Bottom tray for a bench robot's electrics, 600 a year. It goes in from below, loaded, between feet 378 mm apart.

From the centre line and the front plate's inner face (x right, y rearward, mm):

- End plates, 8 thick, 500 apart: M4 threads at x 0, ±120, y −4 and 504. Their lower edges are recessed 1.5 over a width of 342. The console's floor meets the front plate's outer face at the tray's level.
- Power supply: M4 threads at x 95 and 145, y 180 and 330.
- Three drivers: M4 at x ±56, y 125, 245, 365.
- Filter: M4 at x 100 and 160, y 425.
- Board, its underside 8 above the tray's underside: M3 at x −173 and −83, y 135, 214, 315.
- M4 earth studs at (168, 455), (149, 105), (172, 65), (81, 470), (172, 405).

Contents and tray weigh about 40 N. A fan at the rear draws 38 m³/h, which must enter at the front. Hands reach underneath.

A sheet 500 mm long with 40 N on it needs edges more than thickness. In 1.5 mm DC01 steel a flat sheet would sag about 3 mm between the end plates. Lips 12 mm high along both sides raise the section to about 1,470 mm⁴ and bring the sag of the edges to 0.2 mm. Between them the sheet dips about 0.4 mm more, as a plate held at its four edges, so the middle sags about 0.6 mm: a fifth of the flat sheet's sag. They take two bends, and the tray is 376 mm wide, so it passes the feet.

At each end a tab 340 mm wide fits the recess in the plate and lies flush under it.

Thirty slots of 40 x 4 mm near the front give 4,700 mm² for air. At 38 m³/h it passes at 2.2 m/s, so the slots hardly throttle the fan.

Drivers and filter get clinch nuts, the board gets pressed standoffs and the earth leads get pressed studs. These can then be fitted from above, with no nut to hold underneath. Slots and end edges have a 0.3 mm chamfer on the underside, where hands reach. Zinc keeps the earth points conductive.

The model, in CadQuery:

```python
"""Tray. The origin is on the centre line, level with the tray's underside and 65 in front of the front plate's inner face."""

import cadquery as cq

BASE_FRONT, BASE_L = 65, 500  # the front plate's inner face, and the distance from it to the rear plate's
BASE_REAR = BASE_FRONT + BASE_L
SHEET, BEND_R = 1.5, 1.2
CUT_BREAK = 0.3  # on the open cut edges of pieces too long to tumble
CROSS_T = 8
TRAY_W, TRAY_LIP, TRAY_TAB, TRAY_SCREW_PITCH = 376, 12, 340, 120
TRAY_VENT, TRAY_VENTS, TRAY_VENT_PITCH, TRAY_VENT_Y = (40, 4), 30, 10, 100
SUPPLY_AT, SUPPLY_HOLES = (120, 320), (50, 150)
DRIVER_YS, DRIVER_HOLES = (190, 310, 430), 112
FILTER_AT, FILTER_HOLES = (130, 490), 60
TRAY_EARTHS = {  # one stud for each earth lead: its place, and the way of its lug
    "inlet": (168, 520, 135), "supply": (149, 170, 90), "console": (172, 130, -90), "panel": (81, 535, 0), "frame": (172, 470, 90)}
BOARD_AT = (-128, 290)
BOARD_L = 190
BOARD_W = 100
BOARD_EDGE = 5
BOARD_PROP_X = -11  # a pair of standoffs between the plugs bears the push on them
CLEARANCE = {2.5: 2.9, 3: 3.4, 4: 4.5, 5: 5.5}
CLINCH_HOLE = {3: 4.2, 4: 5.4}
BOTH = (-1, 1)


def pair(pitch, middle=0):
    return [middle - pitch / 2, middle + pitch / 2]


def row(pitch, count, middle=0):
    return [middle + pitch * (k - (count - 1) / 2) for k in range(count)]


def grid(xs, ys):
    return [(x, y) for x in xs for y in ys]


BOARD_HOLES = grid([*pair(BOARD_L - 2 * BOARD_EDGE), BOARD_PROP_X], pair(BOARD_W - 2 * BOARD_EDGE))
TRAY_SPAN = (BASE_FRONT - CROSS_T + 0.5, BASE_REAR + CROSS_T)
TRAY_WALL_SPAN = (BASE_FRONT + 2, BASE_REAR - 2)
TRAY_FLAT = TRAY_W - 2 * (BEND_R + SHEET)
TRAY_HOLES = {  # diameter and places
    "plates": (CLEARANCE[4], grid(row(TRAY_SCREW_PITCH, 3), (BASE_FRONT - CROSS_T / 2, BASE_REAR + CROSS_T / 2))),
    "supply": (CLEARANCE[4], grid(pair(SUPPLY_HOLES[0], SUPPLY_AT[0]), pair(SUPPLY_HOLES[1], SUPPLY_AT[1]))),
    "drivers": (CLINCH_HOLE[4], grid(pair(DRIVER_HOLES), DRIVER_YS)),
    "filter": (CLINCH_HOLE[4], grid(pair(FILTER_HOLES, FILTER_AT[0]), [FILTER_AT[1]])),
    "earth": (4, [(x, y) for x, y, _ in TRAY_EARTHS.values()]),
    "board": (CLINCH_HOLE[3], [(BOARD_AT[0] - y, BOARD_AT[1] + x) for x, y in BOARD_HOLES])}


def wedge(at, inward, x=0):
    """The broken lower edge of an end, as a profile across it."""
    return cq.Workplane("YZ", origin=(x, 0, 0)).polyline([(at, 0), (at + inward, 0), (at, CUT_BREAK)]).close()


# the folded channel
wall_l = TRAY_WALL_SPAN[1] - TRAY_WALL_SPAN[0]
inside = (
    cq.Workplane("XY", origin=(0, TRAY_WALL_SPAN[0], SHEET))
    .box(TRAY_W - 2 * SHEET, wall_l, TRAY_LIP - SHEET, centered=(True, False, False))
    .edges("|Y and <Z").fillet(BEND_R)
)
tray = (
    cq.Workplane("XY", origin=(0, TRAY_WALL_SPAN[0], 0))
    .box(TRAY_W, wall_l, TRAY_LIP, centered=(True, False, False))
    .edges("|Y and <Z").fillet(BEND_R + SHEET)
    .cut(inside)
)

# the tabs at its ends
tray = tray.union(
    cq.Workplane("XY", origin=(0, TRAY_SPAN[0], 0))
    .box(TRAY_TAB, TRAY_SPAN[1] - TRAY_SPAN[0], SHEET, centered=(True, False, False))
)
for y, wall, inward in zip(TRAY_SPAN, TRAY_WALL_SPAN, (CUT_BREAK, -CUT_BREAK)):
    tray = tray.cut(wedge(y, inward).extrude(TRAY_TAB / 2, both=True))
    for side in BOTH:
        x = side * TRAY_TAB / 2
        tray = tray.cut(wedge(wall, inward, x).extrude(side * (TRAY_FLAT - TRAY_TAB) / 2))
        tray = tray.cut(
            cq.Workplane("XZ", origin=(0, y, 0))
            .polyline([(x, 0), (x - side * CUT_BREAK, 0), (x, CUT_BREAK)]).close()
            .extrude(y - wall)
        )

# vents, with their lower edges broken
tray = tray.cut(
    cq.Workplane("XY", origin=(0, TRAY_VENT_Y, 0))
    .rarray(TRAY_VENT_PITCH, 1, TRAY_VENTS, 1)
    .slot2D(*TRAY_VENT, 90)
    .extrude(SHEET)
)
vents_x = TRAY_VENT_PITCH * TRAY_VENTS / 2
vents_y = TRAY_VENT[0] / 2 + 1
tray = tray.edges(
    cq.selectors.BoxSelector(
        (-vents_x, TRAY_VENT_Y - vents_y, -SHEET / 2),
        (vents_x, TRAY_VENT_Y + vents_y, SHEET / 2),
        boundingbox=True,
    )
).chamfer(CUT_BREAK)

for d, places in TRAY_HOLES.values():
    tray = tray.cut(cq.Workplane("XY").pushPoints(places).circle(d / 2).extrude(SHEET))

result = tray
```
